A sheet-steel cabinet door needs something to shut against, and its two locks need something to catch. Depths are from the inner face of the cabinet's side wall, heights from the deck.

- The opening's rear edge is vertical up to 640 mm. The cabinet's back wall lies 36.5 mm behind it.
- The closed door's folded edge is 1.5 mm thick, stands 3 mm inside the opening's edge and ends 13.5 mm deep.
- The locks sit 44 mm from the opening's edge, at heights 125 and 510. Their cams are 18 mm wide and swing toward that edge, stopping 3 mm short of it. The cams' near faces run 15.7 mm deep.
- The side wall is 1.5 mm steel and can be welded.
- 360 are needed a year.

Between the door's edge, 13.5 mm deep, and the cams, 15.7 mm deep, there are 2.2 mm. A 1.5 mm sheet fits there and leaves the cams 0.7 mm, so the jamb is one laser-cut strip of DC01 with two bends.

Its section is a Z. A 20 mm foot lies on the side wall's inner face for welding and stays clear of the back wall. The web goes 13.5 mm deep, 1 mm behind the opening's edge. From there a 16 mm lip reaches under the door: the door's folded edge lands on its front, and the cams catch about 12 mm of its back.

The strip is 505 mm long, from 65 to 570 mm above the deck. It passes each lock by 60 mm and ends below the height where the opening's edge turns away.

The part in CadQuery (millimetres):

```python
"""Door jamb."""

import cadquery as cq

SHEET_T = 1.5
CAB_REAR = -820
CAB_HALF = 180
CAB_LIP = 15
DOOR_MARGIN = 38
LOCK_Z = (125, 510)


def make_door_jamb():
    """The door shuts against it, and the locks' cams turn behind it.

    z is the height above the deck. The side wall's inner face lies at y = 178.5, with depth toward -y, and the opening's rear edge at x = -782.
    """
    x, y = CAB_REAR + DOOR_MARGIN - 1, CAB_HALF - SHEET_T
    lip = CAB_HALF - CAB_LIP
    t = SHEET_T
    mid = (LOCK_Z[0] + LOCK_Z[1]) / 2
    nearest = cq.selectors.NearestToPointSelector
    return (
        cq.Workplane("XY", origin=(0, 0, LOCK_Z[0] - 60))
        .polyline([
            (x + 16, lip), (x, lip), (x, y), (x - 20, y),
            (x - 20, y - t), (x - t, y - t), (x - t, lip - t), (x + 16, lip - t),
        ])
        .close()
        .extrude(LOCK_Z[1] - LOCK_Z[0] + 120)
        # bends have an inside radius of t
        .edges(nearest((x, lip, mid)) + nearest((x - t, y - t, mid)))
        .fillet(t)
        .edges(nearest((x - t, lip - t, mid)) + nearest((x, y, mid)))
        .fillet(2 * t)
    )


result = make_door_jamb()
```
